- Holds three piezo stacks inside a hollow sliding bar and walks it against up to 30 N. A step is 15 µm without load, at up to 2000 steps a second, and 9 µm against 30 N, at about 110 a second (1 mm/s). Both clamps grip at 0 V.
- Datum: seat plane x 0; bar axis y 0, z 0.
- Seat: 24.9 wide, recessed by 0.3 between y ±9.4 so that only the feet touch, M1.6 screws at y ±10.9. The frame must follow the bar up and down.
- Bar: inner faces at z ±3.3, 11 wide; its ends come to x -7.3 and 22.4. Beside it there is room to y 9.4, 5.4 high.
- Step stack: 10 x 5 x 5 along x, 150 N preload by an M2.5 screw on a 1.2 mm plate.
- Clamp stacks: 10.5 along y, 5 x 3, growing 13 µm; 310 N by M3 x 0.25 screws on 1 mm plates.
- Each clamp face carries two 1.5 mm carbide buttons and draws back 18 µm.
- Shop: 1 mm smallest cutter, no wire erosion. 100 a year.

Joints would swallow part of a 15 µm step, so everything that flexes is one piece of stainless 420, milled soft and then hardened to 50 HRC. Slots are 1.2 mm wide for the 1 mm cutter.

Each clamp is a ring of four sloping blades, 0.36 mm thick measured upright. They fall 1.19 mm over 4.05 mm, so when the stack spreads the ring, each crown ideally sinks 1.7 times as far; 18 µm from 13 leaves room for losses. At rest the ring springs outward and grips.

The step stack lies on two ledges in a window 11.4 x 5.2 mm. Side springs with seven notches each hold its preload. Legs 0.2 mm thick join rings and middle: stiff along the bar, soft across it. Ribs between the legs stiffen anchor and crosshead. Necks 0.5 mm thick beside the feet let the frame follow the bar. The buttons sit in sockets 0.45 mm deep, whose walls take the thrust.

The part in build123d (millimetres):

```python
"""Flexure frame."""

from build123d import *

M2_5 = (2.5, 0.45)
M3_FINE = (3, 0.25)
M1_6_CLEAR = 1.8
RAIL_W = 11
CORE_SCREW_Y = 10.9
PLATE_T, PLATE_W = 4.9, 11
ANCHOR_L, CROSSHEAD_L = 2.2, 1.4
WING_W, FOOT_Y, FOOT_L = 24.6, 9.6, 3.5
NECK_Y, NECK_T, NECK_R = 6.6, 0.5, 0.3  # stiff along the bar and soft up and down, so that the frame follows the bar and leaves a load across it to the bar's own guides
LEG_L, LEG_T = 2.1, 0.2  # thin, so that they let the ring spread and do not bend its stack
ROOT_R = 0.6
NOTCH_W, SPRING_T, NOTCHES = 1.2, 0.5, 7  # 2 N a micrometre together, 550 MPa at most
RIB_W, RIB_H, RIB_ANGLE = 8.8, LEG_L - NOTCH_W, 45  # between the legs: they stiffen anchor and crosshead, so that the engine rings well above the step rate
WINDOW_W = 5.2  # centres the extender
WINDOW_L = NOTCHES * (NOTCH_W + SPRING_T) - SPRING_T
PLATE_L = ANCHOR_L + WINDOW_L + CROSSHEAD_L
LEDGE_W, LEDGE_T, LEDGE_LAP = 2.4, 0.4, 0.4  # two ledges on which the extender's inactive ends lie
CLAMP_L, CLAMP_H, POST_T = 5, 6.4, 1.2
CLAMP_XS = (-LEG_L - CLAMP_L / 2, PLATE_L + LEG_L + CLAMP_L / 2)
RING_ROOT, BLADE_T, RING_R = 1.65, 0.36, 0.55  # the blades are the spring that preloads the clamp's stack
CROWN_W, CROWN_T, KEEL_W = 2.4, 1.1, 1.8
YOKE_H, YOKE_T, YOKE_CHAMFER = 5, 1.6, 0.8  # the ring's far end, round thrust plate and screw
STACK_SINK = 0.05  # the clamp's stack stops on the legs' roots
WIRE_WAY_D = 1
SCREW_SHIFT = 0.3  # the clamp's screw stands toward the legs, against their pull, so that the ring spreads evenly
EXTENDER = (10, 5, 5)  # stack: length, width, height
CLAMP_STACK = (10.5, CLAMP_L, 3)
EXTENDER_PLATE_T, CLAMP_PLATE_T, PLATE_GAP = 1.2, 1, 0.2  # hard and ground, to spread the screws' greased points over the ceramic
PAD_PITCH = 2.2
SOCKET_D = 1.55
SOCKET_H = 0.45
SIDES = (-1, 1)
CLAMP_SCREW_XS = (CLAMP_XS[0] + SCREW_SHIFT, CLAMP_XS[1] - SCREW_SHIFT)
CLAMP_STACK_START = POST_T - RAIL_W / 2
CLAMP_STACK_END = CLAMP_STACK_START + CLAMP_STACK[0]
YOKE_START = CLAMP_STACK_END + CLAMP_PLATE_T + PLATE_GAP
YOKE_END = YOKE_START + YOKE_T
RING_W = CLAMP_STACK[0]
ENGINE_Y = CLAMP_STACK_START + RING_W / 2  # the line of the extender and the pads
RING_DEPTH = CLAMP_L + STACK_SINK
FRAME_ENDS = (CLAMP_XS[0] - CLAMP_L / 2, CLAMP_XS[1] + CLAMP_L / 2)
PAD_XS = [x + side * PAD_PITCH / 2 for x in CLAMP_XS for side in SIDES]
LEG_XS = (-LEG_L / 2, PLATE_L + LEG_L / 2)
LEDGE_Z = -EXTENDER[2] / 2


def notch_spots(first):
    """Where the side springs' notches lie: from the inside (first = 0) or from the outside (1)."""
    return [ANCHOR_L + NOTCH_W / 2 + k * (NOTCH_W + SPRING_T) for k in range(first, NOTCHES, 2)]


def frame_outline(notched=True):
    """The flexure frame seen from above: clamps, legs, wings and side springs."""
    wing = [(ANCHOR_L, NECK_Y + ROOT_R), (FOOT_L, FOOT_Y), (FOOT_L, WING_W / 2), (0, WING_W / 2)]
    with BuildSketch() as outline:
        with Locations((PLATE_L / 2, ENGINE_Y)):
            Rectangle(PLATE_L + 2 * LEG_L, PLATE_W)
        with Locations(*[(x, -RAIL_W / 2) for x in CLAMP_XS]):
            Rectangle(CLAMP_L, RAIL_W / 2 + YOKE_END, align=(Align.CENTER, Align.MIN))
        Polygon(*wing, *[(x, -y) for x, y in wing[::-1]], align=None)
        fillet([v for v in outline.vertices() if abs(abs(v.Y - ENGINE_Y) - PLATE_W / 2) < 0.01], ROOT_R)
        if notched:
            with Locations(*[(x, ENGINE_Y + side * PLATE_W / 2) for x in notch_spots(1) for side in SIDES]):
                SlotOverall(PLATE_W - WINDOW_W - 2 * SPRING_T, NOTCH_W, rotation=90, mode=Mode.SUBTRACT)
    return outline.sketch


def frame_windows():
    """The extender's window with the springs' inner notches, and the room between each pair of legs, round its rib."""
    with BuildSketch() as windows:
        with Locations((ANCHOR_L + WINDOW_L / 2, ENGINE_Y)):
            Rectangle(WINDOW_L, WINDOW_W)
        with Locations(*[(x, ENGINE_Y) for x in notch_spots(0)]):
            SlotOverall(PLATE_W - 2 * SPRING_T, NOTCH_W, rotation=90)
        with Locations(*[(x, ENGINE_Y) for x in LEG_XS]):
            RectangleRounded(LEG_L, PLATE_W - 2 * LEG_T, ROOT_R)
        with Locations(Location((0, ENGINE_Y), 90), Location((PLATE_L, ENGINE_Y), -90)):
            Trapezoid(RIB_W, RIB_H, RIB_ANGLE, align=(Align.CENTER, Align.MIN), mode=Mode.SUBTRACT)
        roots = [v for v in windows.vertices() if min(abs(v.X), abs(v.X - PLATE_L)) < 0.01]
        fillet([v for v in roots if abs(abs(v.Y - ENGINE_Y) - RIB_W / 2) < 0.01], ROOT_R)
    return windows.sketch


def frame_ledges():
    """Two tongues under anchor and crosshead, which reach into the window."""
    with BuildSketch() as ledges:
        with Locations((ANCHOR_L / 2, ENGINE_Y)):
            Rectangle(ANCHOR_L / 2 + PLATE_GAP + EXTENDER_PLATE_T + LEDGE_LAP, LEDGE_W, align=(Align.MIN, Align.CENTER))
        with Locations((PLATE_L - CROSSHEAD_L / 2, ENGINE_Y)):
            Rectangle(CROSSHEAD_L / 2 + LEDGE_LAP, LEDGE_W, align=(Align.MAX, Align.CENTER))
    return ledges.sketch


def ring_window():
    """The inside of a clamp's ring, across the bar, from the pads' line."""
    blade = [(KEEL_W / 2, CLAMP_H / 2 - CROWN_T), (CROWN_W / 2, CLAMP_H / 2 - BLADE_T), (RING_W / 2, RING_ROOT)]
    top = [(YOKE_START - ENGINE_Y, RING_ROOT), *blade[::-1], *[(-y, z) for y, z in blade]]
    with BuildSketch() as window:
        Polygon(*top, *[(y, -z) for y, z in top[::-1]], align=None)
        ends = window.vertices().group_by(Axis.X)
        fillet([*ends[0], *ends[-1], *window.vertices().group_by(Axis.Y)[0], *window.vertices().group_by(Axis.Y)[-1]], RING_R)
    return window.sketch


def ring_reliefs():
    """What lies outside the four blades and the yoke, from the pads' line."""
    end, top = YOKE_END - ENGINE_Y, YOKE_H / 2
    with BuildSketch() as reliefs:
        Polygon((CROWN_W / 2, CLAMP_H / 2), (RING_W / 2, RING_ROOT + BLADE_T), (RING_W / 2, CLAMP_H), (CROWN_W / 2, CLAMP_H), align=None)
        fillet(reliefs.vertices().sort_by(Axis.Y)[0], RING_R)
        mirror(about=Plane.YZ)
        Polygon((RING_W / 2 - RING_R, top), (end - YOKE_CHAMFER, top), (end + YOKE_CHAMFER, top - 2 * YOKE_CHAMFER), (end + YOKE_CHAMFER, CLAMP_H), (RING_W / 2 - RING_R, CLAMP_H), align=None)
        mirror(about=Plane.XZ)
    return reliefs.sketch


with BuildPart() as frame:
    extrude(frame_outline(), CLAMP_H / 2, both=True)
    with Locations(*[(PLATE_L / 2, 0, level * PLATE_T) for level in SIDES]):
        Box(PLATE_L + 2 * LEG_L, WING_W, PLATE_T, mode=Mode.SUBTRACT)
    extrude(Plane.XY.offset(LEDGE_Z - LEDGE_T) * frame_ledges(), 2 * LEDGE_T)
    extrude(Plane.XY.offset(LEDGE_Z) * frame_windows(), CLAMP_H, mode=Mode.SUBTRACT)
    with BuildSketch(Plane.YZ.offset(-ROOT_R)):
        with Locations(*[(side * (NECK_Y + FOOT_Y) / 2, level * (NECK_T + PLATE_T) / 2) for side in SIDES for level in SIDES]):
            RectangleRounded(FOOT_Y - NECK_Y, PLATE_T, NECK_R)
    extrude(amount=ROOT_R + FOOT_L, mode=Mode.SUBTRACT)
    for x, way in zip(FRAME_ENDS, (1, -1)):
        for sketch in (ring_window(), ring_reliefs()):
            extrude(Plane.YZ.offset(x) * Pos(ENGINE_Y) * sketch, RING_DEPTH, dir=(way, 0, 0), mode=Mode.SUBTRACT)
    with Locations(*[(x, ENGINE_Y, level * CLAMP_H / 2) for x in PAD_XS for level in SIDES]):
        Cylinder(SOCKET_D / 2, 2 * SOCKET_H, mode=Mode.SUBTRACT)
    with BuildSketch(Plane.YZ.offset(-RIB_H)):
        with Locations((ENGINE_Y, 0)):
            Circle(M2_5[0] / 2)
        with Locations(*[(side * CORE_SCREW_Y, 0) for side in SIDES]):
            Circle(M1_6_CLEAR / 2)
    extrude(amount=RIB_H + FOOT_L, mode=Mode.SUBTRACT)
    with BuildSketch(Plane.XZ.offset(-YOKE_END)):
        with Locations(*[(x, 0) for x in CLAMP_SCREW_XS]):
            Circle(M3_FINE[0] / 2)
    extrude(amount=YOKE_T + RING_R, mode=Mode.SUBTRACT)
    with BuildSketch(Plane.XZ.offset(-YOKE_END)):
        with Locations(*[(x, 0) for x in LEG_XS]):
            Circle(WIRE_WAY_D / 2)
    extrude(amount=YOKE_END - ENGINE_Y - RIB_W / 2, mode=Mode.SUBTRACT)

result = frame.part
```
